Two drive wheels of a warehouse vehicle share one axle line, but each turns on its own short axle. This part holds both axles in line and joins the two side plates of the drive box.

- The plates are 6 thick, with inner faces 152 apart.
- Each axle has two sealed ball bearings, 20 x 47 x 14. The outer one ends level with the plate's inner face, and the inner one's far side is 62 deep. The outer rings must slide in by hand.
- Axle heads of 26 diameter, 5 long, lie beyond the inner bearings.
- Each plate has four M6 clearance holes on a 61 circle, at 45° to level, and two 5 mm dowels on the same circle, level with the axis. Screws and dowels reach 10 in.
- Each tyre carries about 940 N and, when the brakes lock, pushes fore or aft with about 470 N, 140 from the middle. A chain then pulls on each axle, nearly level, with up to 800 N, 97 from the middle.
- Cross plates stand 40 from the axis fore and aft; a floor plate lies 37.5 below it.

We need 200 a year.

The outer bearing sees 940 x 119/48 = 2330 N upright and (470 x 119 + 800 x 76)/48 = 2430 N level, or 3370 N together. Over a 47 x 14 seat that is only 5.1 MPa, so aluminium is ample. I turn the housing from hollow 6061-T6 bar, 74 in diameter, which just clears the floor plate.

A seat of 47.01 is bored 62.25 deep from each end. The rings slide in, and 0.25 mm of end play stops the side plate from clamping them. Between the seats a 40 mm bore leaves a shoulder 3.5 high for the rings and passes the axle heads freely.

The wall at the seats is 13.5 thick. That takes M6 threads, 13 deep, on the 61 circle with at least 3.5 mm of metal on each side. The dowel holes are reamed slightly under 5 and 11 deep, so the dowels stay in the housing when a plate comes off.

The part in CadQuery (millimetres):

```python
"""Axle housing, about its middle: z runs along the axles, x is level and y points up."""

import math
import cadquery as cq

box_x = 76
wheel_bearing = (20, 47, 14)
bearing_gap = 34
housing_d, housing_bore, housing_circle = 74, 40, 61
housing_pin_d = 5
pin_grip = 0.03
SIDES = (1, -1)
PITCH = {3: 0.5, 4: 0.7, 5: 0.8, 6: 1, 8: 1.25, 10: 1.5, 12: 1.75, 16: 2}


def tan(a):
    return math.tan(math.radians(a))


axle_x = box_x - 2 * wheel_bearing[2] - bearing_gap  # where the axle's head meets the inner bearing


def blind_holes(places, d, depth, core, core_depth):
    """Tapped or reamed to depth, in a deeper drilled hole."""
    hole = (
        cq.Workplane("XZ")
        .polyline([
            (0, 0),
            (d / 2, 0),
            (d / 2, -depth),
            (core / 2, -depth),
            (core / 2, -core_depth),
            (0, -core_depth - core / 2 / tan(59)),
        ])
        .close()
        .revolve(360, (0, 0), (0, 1))
        .val()
    )
    return places.eachpoint(lambda place: hole.moved(place), True)


def tapped(places, d, depth):
    return blind_holes(places, d, depth, d - PITCH[d], depth + 3 * PITCH[d])


seat = (wheel_bearing[1] + 0.01, box_x - axle_x + 0.25)  # H7: the outer rings slide in by hand, between this shoulder and the box side
housing = (
    cq.Workplane("XY")
    .circle(housing_d / 2)
    .extrude(box_x, both=True)
    .faces(">Z").workplane().cboreHole(housing_bore, *seat)
    .faces("<Z").workplane().cboreHole(housing_bore, *seat)
    .faces("<Z or >Z").edges().chamfer(0.5)
)
for s in SIDES:
    end = cq.Workplane(cq.Plane((0, 0, s * box_x), (1, 0, 0), (0, 0, s)))
    housing = housing.cut(tapped(end.polarArray(housing_circle / 2, 45, 360, 4), 6, 13))
    housing = housing.cut(
        blind_holes(end.polarArray(housing_circle / 2, 0, 360, 2), housing_pin_d - pin_grip, 11, housing_pin_d - 0.2, 11.5)
    )

result = housing
```
